This is the inner half of the cover round a walking robot's left shin, 2,000 a year, and it may have to take a fall on a hard floor. With the knee axis as datum (x outward from the leg's middle, y rearward, z up), the outer half meets it at x = 0 and has two screw pillars that end at x 9, at y −18, z −12 and y −19, z −27; the knee servo fills x ±16, y ±12 and z −33.5 to 11.5, with a 19 mm disc standing out to x −19.5, and the shin's frame reaches x −22.5, with bosses to x −23.5 that have 1.6 mm holes at y ±5, z −71. The thigh's fork swings 120° about the knee with its inside at x −19.3, the ankle's servos swing behind and below within x ±18, and the other leg begins beyond x −34; screws may show only on this inner side.

Screws may show only here, so this half has the screw tubes and the outer half the pilots. Two tubes pass in front of the knee servo and across the seam to the pillars at x 9. A third seat stands on the frame's rear boss, and a peg with a 1.4 mm pin enters the front one, so one screw fixes the lower end without letting it turn.

The shell is moulded in ABS with a 1.4 mm wall. It bulges to about 26 mm over the frame's bosses, but steps in to 18.9 mm at the knee, where the thigh's fork passes at 19.3 mm. A 19.9 mm hole clears the knee's disc.

Behind and below, the rim is cut back to x −18.6. Only a side skirt remains there, so the ankle's servos can swing between the two halves. All these gaps open at the seam, and the tool pulls straight off.

CAD program (CadQuery, mm):

```python
"""Left calf inner."""

import math
import cadquery as cq

ANKLE_Z = 36
KNEE_Z = 120
HORN_FACE = 19.5
WALL, FLOOR = 1.4, 1  # covers; under a screw's head, which leaves a 2 x 5 screw two diameters of thread
CLEAR_D = 2.2  # for 2 mm screws
CUP_D = 6.8
WELL_D = 4.4
HORN_WINDOW_D, LEAD_IN = 20.5, 0.3
CHEEK = 3
CHEEK_OUT = HORN_FACE + CHEEK
COVER_PILOT = (5, 13)  # bosses on the shin's frame: to each side, and up from the ankle's axis
COVER_SEAT = CHEEK_OUT + 1
CALF_PROFILE = ((-29.9, -81.5, 12), (-17.5, -97.5, 13, 4.8), (55, -77, 7, 1), (14.2, -21.5, 8), (14.2, 14.8, 7), (-25, 12.9, 4, 0.9))
CALF_CROWN = (10, 165, ((-106, 25), (-84, 26.2), (-62, 26.3), (-36, 25.7), (-14, 22.2), (2, 20.6), (20, 19.6)))
CALF_EDGE, CALF_MOUTH, KNEE_SIDE, LEG_GAP, MOUTH_R = 2.6, -72.5, 18.9, 18.6, 2.3
CALF_POSTS, CALF_JOIN = [(-18, -12), (-19, -27)], 9
X = cq.Vector(1, 0, 0)
SIDEWAYS = cq.Location(cq.Plane.named("YZ"))


def tan(degrees):
    return math.tan(math.radians(degrees))


def rectangle(u0, v0, u1, v1, radius=0):
    return ((u0, v0, radius), (u1, v0, radius), (u1, v1, radius), (u0, v1, radius))


def outline(corners):
    """A wire through corners, each rounded by its radius; a fourth number bows the next side outward."""
    path = cq.Workplane("XY").moveTo(*corners[0][:2])
    for a, b in zip(corners, (*corners[1:], corners[0])):
        path = path.sagittaArc(b[:2], -a[3]) if len(a) > 3 else path.lineTo(*b[:2])
    face = cq.Face.makeFromWires(path.close().val())
    for u, v, radius, *_ in corners:
        if radius:
            corner = min(face.Vertices(), key=lambda vertex: (vertex.Center() - cq.Vector(u, v, 0)).Length)
            face = face.fillet2D(radius, [corner])
    return face.outerWire()


def section(corners, inset, height):
    wire = outline(corners)
    if abs(inset) > 1e-6:
        wire = wire.offset2D(-inset, "intersection")[0]
    return wire.moved(cq.Location(cq.Vector(0, 0, height)))


def crown_body(crown, inset):
    """All that lies under a doubly curved face: its ridge line, swung about an axis far below."""
    u, radius, rows = crown
    axis_z = max(height for _, height in rows) - radius
    ridge = [(v, height - inset) for v, height in rows]
    swing = min(80, math.degrees(110 / radius))
    return (
        cq.Workplane("YZ", origin=(u, 0, 0))
        .moveTo(*ridge[0])
        .spline(ridge[1:], includeCurrent=True)
        .lineTo(rows[-1][0], axis_z)
        .lineTo(rows[0][0], axis_z)
        .close()
        .revolve(2 * swing, (0, axis_z), (1, axis_z))
        .rotate((u, 0, axis_z), (u, 1, axis_z), -swing)
    )


def pad(corners, height, edge=0, crown=None, inset=0, start=0, draft=1.5):
    """An outline raised sideways with draft, topped flat or by a crown, its edge rounded. With inset, the room inside a wall that thick."""
    low, top = start - bool(inset), height + 1 if crown else height - inset
    sections = [section(corners, inset + (z - start) * tan(draft), z) for z in (low, top)]
    body = cq.Workplane(obj=cq.Solid.makeLoft(sections, True))
    if crown:
        body = body.intersect(crown_body(crown, inset))
    if edge:
        body = body.faces(">Z").edges().fillet(max(edge - inset, 0.5))
    return cq.Workplane(obj=body.val().moved(SIDEWAYS))


def opening(corners, height, start=-2):
    """A gap in a cover's rim, from the seam up to height."""
    return pad(corners, height, start=start, draft=3)


def rod(at, way, diameter, length, draft=0):
    if draft:
        solid = cq.Solid.makeCone(diameter / 2, diameter / 2 + length * tan(draft), length, cq.Vector(at), way)
    else:
        solid = cq.Solid.makeCylinder(diameter / 2, length, cq.Vector(at), way)
    return cq.Workplane(obj=solid)


def cup(at, way, length=50):
    """A tube that carries a screw's seat down from the wall; its closed end is at."""
    return rod(at, way, CUP_D, length, 0.6)


def well(at, way, length=50, floor=FLOOR, diameter=WELL_D, hole=CLEAR_D):
    """The hollow of a cup and the hole in its floor."""
    return [rod(cq.Vector(at) + way * floor, way, diameter, length, 0.6), rod(cq.Vector(at) - way * 0.01, way, hole, floor + 1)]


def dowel(at, way, diameter, length):
    """A pin with a chamfered tip."""
    tip = rod(cq.Vector(at) + way * (length - LEAD_IN), way, diameter, LEAD_IN, -45)
    return rod(at, way, diameter, length - LEAD_IN).union(tip)


def peg(at, way, length=12, diameter=3.4):
    """A post that bears at a hole, and locates in it."""
    return rod(at, way, diameter, length, 0.6).union(dowel(at, way * -1, 1.4, 1.8))


CALF_PILOT_Z = ANKLE_Z - KNEE_Z + COVER_PILOT[1]


def calf_form(inset=0):
    """The side steps in where the thigh's bracket swings."""
    swing = ((-10.4, -6.2, 9), (50, -41, 0), (50, 40, 0), (-10.4, 40, 0))
    step = cq.Solid.extrudeLinear(section(swing, -inset, KNEE_SIDE - inset), [], cq.Vector(0, 0, 15))
    form = pad(CALF_PROFILE, 27, CALF_EDGE, CALF_CROWN, inset).cut(cq.Workplane(obj=step.moved(SIDEWAYS)))
    return form.mirror("YZ")


def calf_openings():
    gaps = [pad(rectangle(-50, -120, 10, CALF_MOUTH + 1), LEG_GAP, MOUTH_R, start=-2, draft=3),  # round the ankle's cover
            opening(rectangle(0, -120, 80, -29.5), LEG_GAP), opening(rectangle(3, -40, 80, 9.5), KNEE_SIDE - WALL - 0.1)]
    return [gap.mirror("YZ") for gap in gaps]


def calf_cover():
    way = X * -1
    posts = [(CALF_JOIN, y, z) for y, z in CALF_POSTS]
    front, rear = [(-COVER_SEAT, y, CALF_PILOT_Z) for y in (-COVER_PILOT[0], COVER_PILOT[0])]
    cover = calf_form().cut(calf_form(WALL))
    for gap in (*calf_openings(), rod((0, 0, 0), way, HORN_WINDOW_D - 0.6, 30)):
        cover = cover.cut(gap)

    # Bosses and cups, ended inside the wall that they grow from.
    room = calf_form(WALL / 2).union(cq.Workplane("XY").box(28, 11, 35).translate((0, -18.5, -17.5)))
    for feature in (*(cup(at, way) for at in posts), peg(front, way), cup(rear, way)):
        cover = cover.union(feature.intersect(room))
    for at in (*posts, rear):
        for hollow in well(at, way):
            cover = cover.cut(hollow)
    return cover


result = calf_cover()
```
